Nine cables and hoses, in a bundle 51 mm across, run up through a fixed iron tube in the middle of a robot's base. The bundle is held above and below, and twists by up to 180° a metre either way as the robot turns. Design the part that keeps it from chafing on the iron.

The tube stands upright, 200 mm long, with a bore of 62 mm. Below its lower end the bundle bends away on a 75 mm radius. At the top the tube is 65.8 mm across outside, and a rubber lip seal is later slid down over it, so nothing may stand out beyond that. A rubber insert turns 4 mm above the tube's top. The part must stay put without screws. 400 a year.

The bundle rubs with every turn of the robot, so the liner is acetal, which slides well without grease. It is turned from tube.

A 55 mm bore gives the 51 mm bundle 2 mm all round and leaves a wall of about 3.5 mm. The liner is held only at its top, where 20 mm of its length is 62.4 to 62.5 across and is pressed into the 62 bore. The rest is 61.8 and slides in freely, so the fitter presses over 20 mm instead of 200.

A press of 0.1 mm is too light. On this diameter acetal shrinks about 0.006 mm more than iron for each degree, so 16 °C of cooling frees such a liner, and less does once the plastic has crept. It can't fall, but it can then turn with the bundle and ride up to the insert. Hence the 62.4 to 62.5, and the tube's designer is asked to hold its bore to 62.0 to 62.1. The press is then at least 0.3 mm; if half of that creeps away, 0.15 is left, and cooling from 20 °C to freezing takes 0.12.

A rim 65 across and 2.5 thick sets the depth and covers the iron's upper edge. It stays inside the 65.8 of the tube, clear of the lip seal, and 1.5 mm below the turning insert.

At the bottom the liner stands 10 mm out of the tube, and its bore flares to 59 mm. The bundle bends off there, and so meets plastic and no iron edge.

The model, in CadQuery:

```python
"""Cable liner, upright as in the robot. z = 0 lies 17 above the tube's lower end, so the tube's top is at z = 183."""

import cadquery as cq

STOCK = 3

FLOOR_LOW, FLOOR_TOP = 191, 205  # underside and top of the base's floor, which the tube passes through
TUBE_D = 70
TUBE_BORE = 62
TUBE_SEAT = FLOOR_TOP + STOCK
TUBE_SEAL, TUBE_SEAL_Z = (TUBE_D, 90, 10), 380
EDGE = 0.5  # chamfer of the outer corners

TUBE_TOP = TUBE_SEAL_Z + TUBE_SEAL[2] + 1 - TUBE_SEAT
LINER_BORE, LINER_LOW, LINER_RIM = 55, FLOOR_LOW - TUBE_SEAT - 10, 2.5
LINER_PRESS = 0.45  # over the tube's bore, give or take 0.05; it outlasts creep and cold if that bore is 62.0 to 62.1
LINER_TOP = TUBE_TOP + LINER_RIM

# The half section as (diameter, z), counter-clockwise, with its outer corners chamfered
CABLE_LINER = [
    # outside, from the low end up
    (TUBE_BORE - 0.2 - 2 * EDGE, LINER_LOW),
    (TUBE_BORE - 0.2, LINER_LOW + EDGE),
    (TUBE_BORE - 0.2, TUBE_TOP - 25),
    (TUBE_BORE + LINER_PRESS, TUBE_TOP - 20),
    (TUBE_BORE + LINER_PRESS, TUBE_TOP),
    (TUBE_D - 5 - 2 * EDGE, TUBE_TOP),
    (TUBE_D - 5, TUBE_TOP + EDGE),
    (TUBE_D - 5, LINER_TOP - EDGE),
    (TUBE_D - 5 - 2 * EDGE, LINER_TOP),
    # inside, from the top down
    (LINER_BORE + 2 * EDGE, LINER_TOP),
    (LINER_BORE, LINER_TOP - EDGE),
    (LINER_BORE, LINER_LOW + 8),
    (LINER_BORE + 1.2, LINER_LOW + 3),
    (LINER_BORE + 4, LINER_LOW),
]

result = (
    cq.Workplane("XZ")
    .polyline([(d / 2, z) for d, z in CABLE_LINER])
    .close()
    .revolve(360, (0, 0, 0), (0, 1, 0))
)
```
